The middle body of a small servo motor holds the stator and lines up two end shields. Datum: its rear end face; angles anticlockwise from the front, cable side at 90°.

- Shields: 25 mm square, 51.5 mm apart; spigots 21.98 × 1.5 mm (rear) and 20.98 × 2.5 mm (front)
- Two M2 screws per shield on a 28 mm circle, reaching in up to 4 mm: front at 45° and 225°, rear at 135° and 315°
- Stator: 21.95 mm across, 35 mm long, front face at 44.5 mm; its key, at 225°, 1.7 mm wide, reaches 11.5 mm from the axis
- Stator enters from the rear with three leads on; these leave at 90°, 5 mm from the datum, through a 5 mm grommet hole
- A lead cover takes M2 screws 5.8 mm either side of that hole
- 0.19 N m peak torque, about 7 W of heat
- 1,500 a year

The outside and the key groove are the same along the whole length, so the housing is sawn from a hollow 6063 extrusion. Only the bores and the two end faces need turning: the shields seat on these faces, and a saw leaves them neither square nor true to length. One chucking cuts both bores, which keeps the shields in line. Aluminium also carries the winding's heat to the front.

A 22 mm bore runs 44.5 mm deep and leaves 1.5 mm of wall at the middle of each side. It then steps to 21 mm. That half-millimetre shoulder stops the stator, and the 21 mm bore seats the front spigot. The groove is 2 mm wide and reaches 11.8 mm from the axis, clear of the key all round, so the bond carries the torque.

The lead hole becomes a 5 mm slot open to the rear, because the stator arrives with its leads on. The lead cover's screws find about 3 mm of metal, as the round bore leaves the wall thicker away from the middle. The corner threads are 5.5 mm deep in 7 mm holes. The piece is anodised black.

The part in FreeCAD (millimetres):

```python
"""Housing."""

from math import cos, radians, sin
import FreeCAD as App
import Part
from FreeCAD import Vector

LEAD_IN = 0.3
M2, DRILL_POINT = 2, 0.3  # a 118 degree point is 0.3 d long
PITCH = {M2: 0.4}
FRAME, FRAME_R = 25, 2
FRONT_L = 4.5
HOUSING_L = 51.5
X_HOUSING = -FRONT_L - HOUSING_L
CORNER_PCD = 28
MOUNT_DIAGONAL, SCREW_DIAGONAL = 135, 45
CORNER_THREAD, CORNER_DRILL = 5.5, 7
STATOR_D, FRONT_SPIGOT_D = 22, 21
KEY_ANGLE = 225
KEY_GROOVE = (11.8, 2)
X_LEADS = -51
BLOCK_SCREW_Y = 5.8
LEAD_HOLE = 5
LAMINATIONS = 70
LAMINATION_T = 0.5
X_STACK = -46.5
STACK_L = LAMINATIONS * LAMINATION_T
SLOT_R = 0.3
X, Y, Z = Vector(1, 0, 0), Vector(0, 1, 0), Vector(0, 0, 1)


def rounded_block(length, width, height, r, corner):
    """A box with its upright edges rounded."""
    box = Part.makeBox(length, width, height, corner)
    upright = [e for e in box.Edges if e.BoundBox.XLength < 0.001 and e.BoundBox.YLength < 0.001]
    return box.makeFillet(r, upright)


def tapped_hole(d, thread, drill, place, direction):
    """A blind tapped hole from a place into the part, with the drill's point."""
    core = d - PITCH[d]
    return [
        Part.makeCylinder(d / 2, thread, place, direction),
        Part.makeCylinder(core / 2, drill, place, direction),
        Part.makeCone(core / 2, 0, DRILL_POINT * core, place + direction * drill, direction),
    ]


def polar(r, angle):
    return r * cos(radians(angle)), r * sin(radians(angle))


def diagonal(angle, pcd=CORNER_PCD):
    """Two opposite places on a diagonal of the frame."""
    return [polar(pcd / 2, angle), polar(pcd / 2, angle + 180)]


housing = rounded_block(FRAME, FRAME, HOUSING_L, FRAME_R, Vector(-FRAME / 2, -FRAME / 2, 0))
housing = housing.cut(Part.makeCylinder(FRONT_SPIGOT_D / 2, HOUSING_L))
housing = housing.cut(Part.makeCylinder(STATOR_D / 2, X_STACK + STACK_L - X_HOUSING))  # the stack stops on this shoulder
housing = housing.cut(Part.makeCone(STATOR_D / 2 + LEAD_IN, STATOR_D / 2, LEAD_IN))
housing = housing.cut(Part.makeCone(FRONT_SPIGOT_D / 2, FRONT_SPIGOT_D / 2 + LEAD_IN, LEAD_IN, Vector(0, 0, HOUSING_L - LEAD_IN)))

# the groove for the stator's key, of that reach and width
key = rounded_block(KEY_GROOVE[0], KEY_GROOVE[1], HOUSING_L, SLOT_R, Vector(0, -KEY_GROOVE[1] / 2, 0))
key.rotate(Vector(0, 0, 0), Z, KEY_ANGLE)
housing = housing.cut(key)

holes = []
for x, y in diagonal(SCREW_DIAGONAL):
    holes += tapped_hole(M2, CORNER_THREAD, CORNER_DRILL, Vector(x, y, HOUSING_L), Vector(0, 0, -1))
for x, y in diagonal(MOUNT_DIAGONAL):
    holes += tapped_hole(M2, CORNER_THREAD, CORNER_DRILL, Vector(x, y, 0), Z)
for hole in holes:
    housing = housing.cut(hole)

# the lead cover's screws, and a slot under it through which the stator slides in with its leads on
z_leads = X_LEADS - X_HOUSING
housing = housing.cut(Part.makeBox(LEAD_HOLE, FRAME, z_leads, Vector(-LEAD_HOLE / 2, 0, 0)))
housing = housing.cut(Part.makeCylinder(LEAD_HOLE / 2, FRAME, Vector(0, 0, z_leads), Y))
for x in (-BLOCK_SCREW_Y, BLOCK_SCREW_Y):
    housing = housing.cut(Part.makeCylinder(M2 / 2, FRAME, Vector(x, 0, z_leads), Y))

result = housing.removeSplitter()
Part.show(result)
```
